- Sits on a fixed wheel pin, gives the hub's rotating lip seal a surface to run on, and spaces the bearing from the rocker plate.
- Distances from the wheel's middle: bearing inner ring ends at 42; rocker plate's face at 53.5; the seal, 25 × 40 × 7, lies from 45 to 52.
- Pin: 16.97 mm.
- The bearing's inner ring is about 24.4 across; its own seal must not be touched.
- Leave 0.5 mm of end play, for paint and weld scatter.
- The wheel turns at about 140 rpm; the collar must stand still, and no mud may creep in along the pin.
- It is pushed into the seal before the pin goes in.
- 4,800 needed each year.

Two leaks have to be closed here: one at the seal's lip and one along the pin. The collar is turned from C45, 25 mm outside and 11 mm long, which leaves the 0.5 mm of play.

The first 3 mm is a 20° cone that starts at 22.8 mm. The lip rides up it without folding, and its small end touches only the bearing's inner ring. The full diameter begins exactly where the seal does.

A plain-turned surface of mild steel would not keep mud out for long. S235 is soft, about 120 HB, so grit under the lip would wear a groove in it, and plain turning leaves a fine spiral that can carry grease out or mud in. So the 25 mm diameter is induction-hardened to at least 55 HRC, which C45 allows, and then plunge-ground to Ra 0.2 to 0.8, which takes the spiral away. It gets no zinc, which would wear off under the lip; the seal goes in greased, to keep rust from it.

The bore is 17.1 mm, an easy slide on the pin. Inside it a groove, 20.3 mm across and 2.5 wide, takes a 17 × 2 O-ring. The ring is squeezed from 2 to 1.67 mm, about 17%. That seals the pin and grips it, so the collar does not turn with the wheel. The wall over the groove is still 2.35 mm.

The model, in FreeCAD:

```python
"""Wheel collar. z = 0 is its end at the bearing, 42 from the wheel's middle; z runs outward to the rocker plate."""

import math
import FreeCAD as App
import Part
from FreeCAD import Vector

CHAMFER = 0.5
LIP_LEAD_IN, LIP_ANGLE = 3, 20  # the cone over which a seal's lip goes on, DIN 3760
LIP_RISE = LIP_LEAD_IN * math.tan(math.radians(LIP_ANGLE))
HUB_HALF = 52
B6203 = (17, 40, 12)
WHEEL_SEAL, WHEEL_SEAT, COLLAR_BORE, COLLAR_PROUD = (25, 40, 7), 22, 17.1, 1  # the seat takes a bearing, grease and a lip seal, which runs on a collar
COLLAR_Z = HUB_HALF - WHEEL_SEAT + B6203[2]
COLLAR_RING_Z = 6
COLLAR_GROOVE = (20.3, 2.5)
END_PLAY = 0.5  # at each face of a welded and coated plate
ROCKER_IN = HUB_HALF + COLLAR_PROUD + END_PLAY

end = ROCKER_IN

r, bore, length = WHEEL_SEAL[0] / 2, COLLAR_BORE / 2, end - END_PLAY - COLLAR_Z
# C45; the 25 diameter is induction-hardened to at least 55 HRC, then plunge-ground to Ra 0.2 to 0.8 and left bare
ring = Part.makeCone(r - LIP_RISE, r, LIP_LEAD_IN)
ring = ring.fuse(Part.makeCylinder(r, length - LIP_LEAD_IN, Vector(0, 0, LIP_LEAD_IN))).removeSplitter()
ring = ring.cut(Part.makeCylinder(bore, length + 2, Vector(0, 0, -1)))

# both ends of the bore and the outer end of the 25 diameter
rims = [e for e in ring.Edges if isinstance(e.Curve, Part.Circle)
        and (abs(e.Curve.Radius - bore) < 1e-4 or abs(e.Curve.Center.z - length) < 1e-4)]
ring = ring.makeChamfer(CHAMFER, rims)

ring = ring.cut(Part.makeCylinder(COLLAR_GROOVE[0] / 2, COLLAR_GROOVE[1], Vector(0, 0, COLLAR_RING_Z - COLLAR_GROOVE[1] / 2)))

result = ring
Part.show(result)
```
